A pressure hull for 500 m is closed by a clear dome at one end and a metal cap at the other. One design of retainer must hold either closure. Ten are needed a year.

- Datum: the hull's flange face, 220 mm across, with twelve M5 threads on a 206 mm circle.
- Both closures rest on a raised seat, 172 mm across and 2.8 mm above that face. A 3.5 mm O-ring lies round the seat, 179 mm outside, and seals against the closure.
- The dome has a rim 186 mm across and 10.8 mm thick. Its bubble is 172 mm across and must stay uncovered. A 2 mm rubber washer lies on the rim and should be squeezed about 15%.
- The cap is 182 mm across and 12.5 mm thick.
- The sea presses the closures on. The retainer works on deck, when the hull may hold 0.3 bar inside before its relief valve opens.
- Screw heads must not stand proud.

At 0.3 bar on a 179 mm seal the closure pushes out with 0.03 × 25,200 = 755 N, or 63 N a screw. Strength is easy, so the closures' heights set the section.

The ring is turned from 6061-T6, 220 mm outside and 20 mm thick. Its rebate is 15.3 mm deep. That is seat plus cap, 2.8 + 12.5, so the lip stops the cap metal to metal. The ring can't clamp the cap and bottom on the flange at once, so the rebate is turned up to 0.05 mm deeper than seat and cap measure, never shallower. The O-ring lifts the cap through that play, and keeps at least 0.65 of its 0.7 mm squeeze. Over the thinner dome rim the rebate leaves 1.7 to 1.75 mm for the 2 mm washer, a squeeze of 15 to 12.5%, and the acrylic never touches metal above. The ring itself bottoms on the flange, so tight screws can't crush the dome.

The rebate is 186.3 mm across, to clear the rim. The mouth is 173 mm, to pass the bubble. The lip between them is 4.7 mm thick.

Twelve counterbores, 6 mm deep, sink the 5 mm screw heads.

The part in CadQuery (millimetres):

```python
"""Hull ring."""

import cadquery as cq

CLEAR = {2: 2.4, 3: 3.4, 4: 4.5, 5: 5.5, 6: 6.6, 8: 9}
CAP_HEAD = {2: (3.8, 1.5), 3: (5.5, 2.5), 4: (7, 3), 5: (8.5, 4), 6: (10, 5), 8: (13, 6)}  # ISO 4762: head, key
LEAD_IN = 0.5
FLANGE_D = 220
FLANGE_PCD = 206
FLANGE_SCREWS = 12
SEAT_H = 2.8
DOME_R, DOME_WALL, DOME_RIM_D = 86, 10.8, 186
CUSHION_GAP = 1.7
RING_T = 20
CAP_T = DOME_WALL + CUSHION_GAP

rebate, mouth = SEAT_H + CAP_T, 2 * DOME_R + 1
rim_r, flange_r, mouth_r = (DOME_RIM_D + 0.3) / 2, FLANGE_D / 2, mouth / 2

result = (
    cq.Workplane("XZ")
    .polyline([
        (rim_r, LEAD_IN),
        (rim_r + LEAD_IN, 0),
        (flange_r - 1, 0),
        (flange_r, 1),
        (flange_r, RING_T - 1.5),
        (flange_r - 1.5, RING_T),
        (mouth_r + 1, RING_T),
        (mouth_r, RING_T - 1),
        (mouth_r, rebate),
        (rim_r, rebate),
    ])
    .close()
    .revolve(360, (0, 0, 0), (0, 1, 0))
    .faces(">Z")
    .workplane(origin=(0, 0, RING_T))
    .polarArray(FLANGE_PCD / 2, 0, 360, FLANGE_SCREWS)
    .cboreHole(CLEAR[5], CAP_HEAD[5][0] + 0.5, 6)
)
```
